In a 59 kN press, a turning eccentric pulls a nut down through this link. Take the nut's pin as datum.

The eccentric's centre lies 170 mm below the pin at the top of the stroke and has a throw of 12.5 mm. The lower bush is 100 mm outside and 44 long, the upper one 42 outside and 33.6 long. The upper end works in a fork 34 mm wide, whose slot ends 48 mm above the pin. The fork's legs end 50 mm below the pin, and a 46 mm bore up the nut's middle hollows them out between.

A column bored 85 mm surrounds the fork. Its foot hangs 72.5 mm below the pin at the normal height setting and 97.5 mm at the lowest. Nothing wider than its bore may reach it.

The link carries the full 59 kN in tension, up to 2,000 times a day. Both bushes need grease from a hand gun, which reaches in from the right, below the column's foot. We build 200 presses a year.

The load is a straight pull, so the link is two eyes on a flat shank. At 40 x 22 mm, less draft and rounded edges, the shank sees 59,000 / 864 = 68 MPa. Ductile iron takes this repeated tension better than grey iron, and sand casting gives both eyes and the shank in one piece. It is moulded flat and parts at mid thickness.

The eyes are 134 and 78 mm outside, which leaves 17 and 18 mm of iron round the bush seats across the shank's thickness. Bosses with about 10 and 11 mm of iron widen them to the bushes' lengths, and the upper one keeps 0.4 mm of play in the fork. The big eye's top lies 103 mm below the pin, 5.5 mm under the column's foot at its lowest setting.

The column hides the small eye from a grease gun. Its grease way therefore starts 80 mm below the pin, in the open at the normal setting, and climbs, 18 degrees off the shank's axis, through a rib on its front. The big eye has a radial way on the right.

The model, in build123d:

```python
"""Link. The origin is the big eye's centre; the pin's axis lies 170 above it, and the front is toward -Y."""

import math
from collections import namedtuple
from build123d import *

Chamfer = namedtuple("Chamfer", "leg")


def polar(r, angle, about=(0, 0)):
    return about[0] + r * math.cos(math.radians(angle)), about[1] + r * math.sin(math.radians(angle))


def swung(point, angle, about=(0, 0)):
    """A point that is given from `about`, turned anticlockwise round it."""
    return polar(point[1], angle + 90, polar(point[0], angle, about))


END_PLAY = 0.2
DRAFT = 1  # of the sand castings
SLOPE = math.tan(math.radians(DRAFT))
PITCH = {4: 0.7, 5: 0.8, 6: 1, 8: 1.25, 10: 1.5, 12: 1.75, 14: 2, 16: 2, 20: 2.5, 44: 7, 84: 2, 13.16: 1.337}
NIPPLE_M, NIPPLE_IN, GREASE_WAY = 6, 7.5, 4  # DIN 71412
LINK_L = 170
NIPPLE_WAY = [(5, 0, 48), (GREASE_WAY, 48, 82)]
FORK_W = 34
BIG_SEAT_D = 100
BIG_END_D = 134
BIG_END_W = 44
SMALL_SEAT_D = 42
SMALL_END_D = 78
SMALL_END_W = FORK_W - 2 * END_PLAY
SHANK_W = 40
SHANK_T = 22
LINK_RIB_H = 7
LINK_NIPPLE_ANGLE = -39
SMALL_WAY_LEAN = 18
SMALL_WAY_L = 62
SMALL_WAY_BOSS = 16
SHANK_BLEND_R, LINK_EDGE_R, LINK_COVE_R = 16, 3, 2.5
X, Y, Z = Vector(1, 0, 0), Vector(0, 1, 0), Vector(0, 0, 1)


def outline(corners):
    """A face through the corners, rounded or chamfered where a corner says so."""
    with BuildSketch() as face:
        Polygon(*[c[:2] for c in corners], align=None)
        for u, v, edge in (c for c in corners if len(c) == 3):
            corner = face.vertices().sort_by_distance((u, v, 0))[0]
            if isinstance(edge, Chamfer):
                chamfer(corner, edge.leg)
            else:
                fillet(corner, edge)
    return face.sketch


def front(y):
    """The plane of a front view (x, z) at y; a negative amount extrudes rearward."""
    return Plane.XZ.offset(-y)


def slab(plane, corners, amount, both=False, edge=0):
    """An extruded outline, with the edges of its two faces rounded."""
    with BuildPart() as part:
        with BuildSketch(plane):
            add(outline(corners))
        extrude(amount=amount, both=both)
        if edge:
            fillet(part.faces().filter_by(plane).edges(), edge)
    return part.part


def turned(corners, axis=Axis.Z):
    """A revolved outline of (radius, place along Z or Y)."""
    with BuildPart() as part:
        with BuildSketch(Plane.XZ if axis == Axis.Z else Plane.XY):
            add(outline(corners))
        revolve(axis=axis)
    return part.part


def rod(at, way, d, length):
    return Solid.make_cylinder(d / 2, length, Plane(origin=at, z_dir=way))


def tapped(at, way, d, depth):
    """A blind thread, drilled three pitches deeper."""
    return rod(at, way, d, depth) + rod(at, way, round(d - PITCH[d], 1), depth + 3 * PITCH[d])


def grease_way(at, way, depth):
    return tapped(at, way, NIPPLE_M, NIPPLE_IN) + rod(at, way, GREASE_WAY, depth)


def cut(*tools):
    add(list(tools), mode=Mode.SUBTRACT)


def drill(at, way, d, depth):
    cut(rod(at, way, d, depth))


def tap(at, way, d, depth):
    cut(tapped(at, way, d, depth))


UP_SMALL_WAY = Z.rotate(Axis.X, -SMALL_WAY_LEAN)
SMALL_NIPPLE = Z * (LINK_L - SMALL_SEAT_D / 2) - UP_SMALL_WAY * SMALL_WAY_L
SMALL_WAYS = [(SMALL_NIPPLE + UP_SMALL_WAY * start, UP_SMALL_WAY, d, min(end, SMALL_WAY_L + d) - start) for d, start, end in NIPPLE_WAY]


def small_way_rib():
    """It rises from the shank's front, along the small end's grease way."""
    mouth, half = (SMALL_NIPPLE.Y, SMALL_NIPPLE.Z), SMALL_WAY_BOSS / 2
    corners = [swung(corner, -SMALL_WAY_LEAN, mouth) for corner in ((2 * half, 0), (-half, 0), (-half, SMALL_WAY_L - half))]
    with BuildPart() as rib:
        add(slab(Plane.YZ, corners, half, both=True))
        draft(rib.faces().filter_by(Plane.YZ), front(SMALL_NIPPLE.Y), 2 * DRAFT)
        fillet([e for e in rib.edges() if abs(e.tangent_at(0.5).dot(UP_SMALL_WAY)) > 0.99], half / 2)
    return rib.part


def link_casting(stock=0):
    """Parted at y = 0; the shank runs on round both eyes as a rib."""
    eyes = [(0, BIG_END_D, BIG_END_W), (LINK_L, SMALL_END_D, SMALL_END_W)]
    with BuildPart() as link:
        with BuildSketch(Plane.XZ) as shank:
            Rectangle(SHANK_W, LINK_L, align=(Align.CENTER, Align.MIN))
            for z, d, _ in eyes:
                with Locations((0, z)):
                    Circle(d / 2)
            fillet([v for v in shank.vertices() if abs(abs(v.X) - SHANK_W / 2) < 0.1], SHANK_BLEND_R)
        extrude(amount=SHANK_T / 2, taper=2 * DRAFT)
        fillet(link.faces().sort_by(Axis.Y)[0].edges(), LINK_EDGE_R)
        for z, d, width in eyes:
            root, high = d / 2 - LINK_RIB_H, (width - SHANK_T) / 2 + stock
            with Locations((0, -SHANK_T / 2, z)):
                add(turned([(0, 1), (root + LINK_EDGE_R, 1), (root + LINK_EDGE_R, 0), (root, 0, LINK_COVE_R), (root - 2 * SLOPE * high, -high), (0, -high)], Axis.Y))
        mirror(about=Plane.XZ)
        add(small_way_rib())
        fillet([e for e in link.edges(Select.NEW) if abs(e.center().Y + SHANK_T / 2) < 0.1], 2)
    return link.part


nipple = X.rotate(Axis.Y, -LINK_NIPPLE_ANGLE)
with BuildPart() as link:
    add(link_casting())
    drill((0, -BIG_END_W, 0), Y, BIG_SEAT_D, 2 * BIG_END_W)  # both H7
    drill((0, -BIG_END_W, LINK_L), Y, SMALL_SEAT_D, 2 * BIG_END_W)
    cut(grease_way(nipple * BIG_END_D / 2, -nipple, BIG_END_D / 2))
    tap(SMALL_NIPPLE, UP_SMALL_WAY, NIPPLE_M, NIPPLE_IN)
    for step in SMALL_WAYS:
        drill(*step)

result = link.part
```
